An exhaust pipe needs a hanger close to the engine. The pipe is stainless, 38 mm in diameter, and may run at 620 °C. It is fixed at its far end, so here it creeps about 5.2 mm along its own axis as it heats, and back again.

The hanger is fixed to the pipe for good, and hangs on a bush on the frame. Take the bush's axis as datum: the pipe's axis crosses it at right angles, 76.3 mm away and 3 mm out from the face of the frame's tab. The bush is 10 mm in diameter, with 6.2 mm between the frame's tab and its own 20 mm flange. It must stay free to slide.

Load is small, about 25 N in a hard landing, but it shakes all the time. One per aircraft, 30 a year.

A flat plate of 304 is enough, laser-cut with no bends. It welds to the stainless pipe and grows with heat as the pipe does.

The plate is 6 mm thick, which leaves 0.2 mm under the bush's flange: held, but not clamped. Its slot runs along the pipe, 21.6 mm long and 10.6 mm wide. From the middle the bush can travel 5.8 mm either way, a little more than the 5.2 mm of growth. A round hole would push that growth into the weld and the frame.

At 36 mm wide, 7 mm of metal stay beyond each end of the slot, and the weld gets the same 36 mm along the pipe. The plate's straight foot ends 57.3 mm from the bush's axis, at the pipe's surface. The two outer corners are rounded to 10 mm.

The model, in CadQuery:

```python
"""Header lug. Carries the exhaust pipe (the header) close to the engine; its slot lets the hot pipe grow toward the engine"""

from math import asin, cos, radians, sin, sqrt, tan
import cadquery as cq

HALF_WIDTH = 300
WAIST_Z = 868
LEAN = 10.5
CUP_Z = 1160
SLIDE_BUSH_D = 10
FRAME_Y = 215
UPPER_Z = 1086
TAB_T = 4
MUFFLER_Y = -272
MUFFLER_Z = 815
HEADER_D = 38
HEADER_PATH = [(215, -172, 950), (110, -172, 950), (-5, -250, 882), (-112, MUFFLER_Y, MUFFLER_Z), (-205, MUFFLER_Y, MUFFLER_Z)]
HEADER_LUG_T = 6


def side_y(z):
    """Half width of the aircraft's shell at height z: an arc about the waist, then a leaning flat."""
    rise, knee = z - WAIST_Z, HALF_WIDTH * sin(radians(LEAN))
    if rise < knee:
        return sqrt(HALF_WIDTH**2 - rise**2)
    return HALF_WIDTH * cos(radians(LEAN)) - (rise - knee) * tan(radians(LEAN))


TAB_REACH = (CUP_Z - UPPER_Z) * cos(radians(LEAN)) - (side_y(CUP_Z) - FRAME_Y) * sin(radians(LEAN))
HEADER_DROP = cq.Vector(0, HEADER_PATH[0][1] + FRAME_Y, HEADER_PATH[0][2] - UPPER_Z)  # to the pipe's axis, from that of the frame tube which bears the tab
HEADER_SKEW = asin((TAB_T + HEADER_LUG_T) / 2 / HEADER_DROP.Length)

slot = cq.Workplane("XY").slot2D(11 + SLIDE_BUSH_D + 0.6, SLIDE_BUSH_D + 0.6, 90).extrude(HEADER_LUG_T)

lug = (
    cq.Workplane("XY", origin=(-14, 0, 0))
    .box(
        HEADER_DROP.Length * cos(HEADER_SKEW) - HEADER_D / 2 - TAB_REACH + 14,
        36,
        HEADER_LUG_T,
        centered=(False, True, False),
    )
    .edges("|Z and <X")
    .fillet(10)
    .cut(slot)
)

result = lug
```
